- A stiffening rib between a leg of a robot's stand and the plate it stands on.
- The leg is a 120 mm square tube with 5 mm wall. The rib stands upright on the middle of one outer face.
- The floor plate is 15 mm thick and runs 85 mm out from that face. Anchors stand 110 mm to either side of the rib.
- Leg and plate are already joined by a fillet weld all round, which must not be interrupted.
- When the robot runs into its end stop, the leg tries to tilt on the plate with 1.3 kN·m.
- People walk past it at shin height.
- Quantity: 2,400 a year.

A triangle puts metal only where the tilting leg needs it. It is laser-cut from 8 mm S235, the weldable steel of its neighbours, and tumbled so that no sharp edge is left at shin height.

It runs 80 mm along the floor plate, which leaves 5 mm of the plate for the weld round its tip, and 210 mm up the leg, so that the push enters the 5 mm tube wall over a long seam.

The inner corner is cut away by 12 mm, so the weld between leg and plate runs through unbroken. That leaves 68 mm standing on the plate. Even if the rib carried the whole 1.3 kN·m alone, its foot would see 1.3 × 10⁶ / (8 × 68²/6) = 211 MPa, below the steel's 235.

Both tips end in a blunt 6 mm edge, because a knife edge would melt away under the arc.

The part in CadQuery (millimetres):

```python
"""Toe, lying flat: x runs out from the leg's face along the floor plate, y up the leg from the plate's top, z through the thickness."""

import cadquery as cq

KNEE_T = 8
TOE_L, TOE_H = 80, 210

length = TOE_L
height = TOE_H

result = (
    cq.Workplane("XY")
    .polyline([(12, 0), (length, 0), (length, 6), (6, height), (0, height), (0, 12)])
    .close()
    .extrude(KNEE_T)
)
```
